The battery of a small quadcopter sits in a hard tray, and this part closes it for good. Positions are from the tray's centre, +y toward the plug, heights from its rim, in mm.

- Tray: 22.2 x 39.2 outside, corners of radius 1.4, walls 0.6.
- Pouch cell, 20 x 32.5, centred at y = -2.25, top 0.5 below the rim. It swells and gets warm, and nothing hard may press on it. Foam pads, 16 x 6, lie on it at y = -14.5 and 10.
- Its protection board, 4.5 long at y = 16.25, has its top 1.7 below the rim and must be held down.
- A plug stands on that board, 5.8 x 3.4 with its two corners on the +x side bevelled by 0.8, rising well above the rim. It takes the side loads of pack changes.
- Fitted in the craft, the pack stops against two bars 0.7 above the rim, at y = -14.3 and 4.7.
- 100,000 a year.

The bars leave 0.7 mm above the rim, so the plate is 0.6 mm thick. I mould it in PA6, which is tough enough at that wall and can be welded by ultrasound, with no screws or clips to take up room. Four lips, each 4 mm long and 0.6 mm deep, sit against the inside of the tray's long walls, where the weld is made. Lips that only touched the walls would have nothing to melt and would not hold. So each lip has a bead along its outer face that stands 0.2 mm into the tray's wall, with a 0.2 mm chamfer on its lower edge to lead it in. The beads melt until the plate seats on the rim. The welding nest has to back the tray's long walls, which at 0.6 mm would otherwise bow away from the beads.

Two short ribs reach down 1.7 mm to the protection board and hold it, while the pouch meets only foam. Five slots, 15 x 1.8 mm, lie over the middle of the pouch, between the pads, and let its warmth out. In the craft the bar at y = 4.7 all but covers the last of them, so four do the work.

The plug would otherwise lean on its solder joints at every pack change. A collar round it, 2 mm high above the plate and with 0.1 mm of play, takes that load. It follows the plug's two bevelled corners. The plate's upper edge has a 0.3 mm chamfer to lead the pack in.

CAD program (CadQuery, mm):

```python
"""Pack lid. As moulded, with the beads that melt in the weld. Its lips sit inside the tray's long walls. A collar steadies the plug, and vents let the cell's warmth out.
The origin is the craft's: the tray's centre lies at y = 4.8, and its rim at z = 8.6."""

import math

import cadquery as cq

SIDES = (1, -1)
DRAFT = 0.6  # of the two ribs, in degrees
LEAD_IN = 0.3
FRONT, REAR = -1, 1
CELL_T, CELL_W, CELL_L, GUARD_L, GUARD_T, CELL_PLAY = 6, 20, 32.5, 4.5, 3.6, 0.5
PACK_Z = 1
PACK_FRONT = -14.8
PACK_WALL = 0.6
PACK_R = 1.4
PACK_LIP = 0.6
PACK_LIP_L = 4
WELD_SHEAR = 0.2  # as moulded, the lips' beads stand so far into the tray's walls: the shear joint of the ultrasonic weld
COLLAR_H = 2
GUARD_RIB_X = 6
PAD_FITTED = 0.5
LATCH_PLAY = 0.1
LID_VENTS, LID_VENT_L, LID_VENT_W, LID_VENT_PITCH = 5, 15, 1.8, 3.4  # between the pads; fitted, they face the inside of the craft
PACK_W, PACK_L = (size + 2 * (CELL_PLAY + PACK_WALL) for size in (CELL_W, CELL_L + GUARD_L))
PACK_Y, CELL_FRONT, CELL_Z = PACK_FRONT + PACK_L / 2, PACK_FRONT + PACK_WALL + CELL_PLAY, PACK_Z + PACK_WALL + PAD_FITTED
PACK_RIM, GUARD_Y, GUARD_Z = CELL_Z + CELL_T + PAD_FITTED, CELL_FRONT + CELL_L + GUARD_L / 2, CELL_Z + (CELL_T - GUARD_T) / 2
CELL_PLUG_W = 5.8
CELL_PLUG_T = 3.4


def both(x, y):
    return [(side * x, y) for side in SIDES]


def guard_ribs(root, tip):
    """Tray and lid hold the protection board between them, and with it the plug. Nothing hard presses on the pouch."""
    width, length = PACK_WALL, GUARD_L - 2 * CELL_PLAY
    growth = 2 * abs(root - tip) * math.tan(math.radians(DRAFT))
    return (
        cq.Workplane("XY", origin=(GUARD_RIB_X, GUARD_Y, tip))
        .rect(width, length)
        .workplane(offset=root - tip)
        .rect(width + growth, length + growth)
        .loft(ruled=True)
        .mirror("YZ", union=True)
    )


def lip_places():
    return [at for end in (FRONT, REAR) for at in both((PACK_W - 3 * PACK_WALL) / 2, PACK_Y + end * (PACK_L - 2 * PACK_R - PACK_LIP_L) / 2)]


def weld_beads():
    """On the outer faces of the lips, with a lead-in. They melt into the tray's walls until the lid seats on the rim."""
    return (
        cq.Workplane("XY", origin=(0, 0, PACK_RIM))
        .pushPoints([(x + side * (PACK_WALL / 4 + WELD_SHEAR / 2), y) for side, (x, y) in zip(2 * SIDES, lip_places())])
        .rect(PACK_WALL / 2 + WELD_SHEAR, PACK_LIP_L)
        .extrude(-PACK_LIP)
        .faces("<Z")
        .edges("<X or >X")
        .chamfer(WELD_SHEAR)
    )


def keyed_face(inset):
    """The face of the cell's connector: square on one side and bevelled on the other, so that it goes in one way only."""
    return (
        cq.Sketch()
        .rect(CELL_PLUG_W - 2 * inset, CELL_PLUG_T - 2 * inset)
        .vertices(">X")
        .chamfer(0.8 - inset / 2)
        .reset()
    )


lid = (
    cq.Workplane("XY", origin=(0, PACK_Y, PACK_RIM))
    .box(PACK_W, PACK_L, PACK_WALL, centered=(True, True, False))
    .edges("|Z")
    .fillet(PACK_R)
    .faces(">Z")
    .edges()
    .chamfer(LEAD_IN)
)
lips = (
    cq.Workplane("XY", origin=(0, 0, PACK_RIM))
    .pushPoints(lip_places())
    .rect(PACK_WALL, PACK_LIP_L)
    .extrude(-PACK_LIP, taper=2)
)
vents = (
    cq.Workplane("XY", origin=(0, CELL_FRONT + CELL_L / 2, PACK_RIM))
    .rarray(1, LID_VENT_PITCH, 1, LID_VENTS)
    .slot2D(LID_VENT_L, LID_VENT_W)
    .extrude(PACK_WALL)
)
collar = (
    cq.Workplane("XY", origin=(0, GUARD_Y, PACK_RIM + PACK_WALL / 2))
    .placeSketch(keyed_face(-PACK_WALL - LATCH_PLAY))
    .extrude(COLLAR_H + PACK_WALL / 2)
)
plug = (
    cq.Workplane("XY", origin=(0, GUARD_Y, PACK_RIM))
    .placeSketch(keyed_face(-LATCH_PLAY))
    .extrude(COLLAR_H + PACK_WALL)
)

result = (
    lid.union(lips)
    .union(weld_beads())
    .cut(vents)
    .union(guard_ribs(PACK_RIM + PACK_WALL / 2, GUARD_Z + GUARD_T))
    .union(collar)
    .cut(plug)
)
```
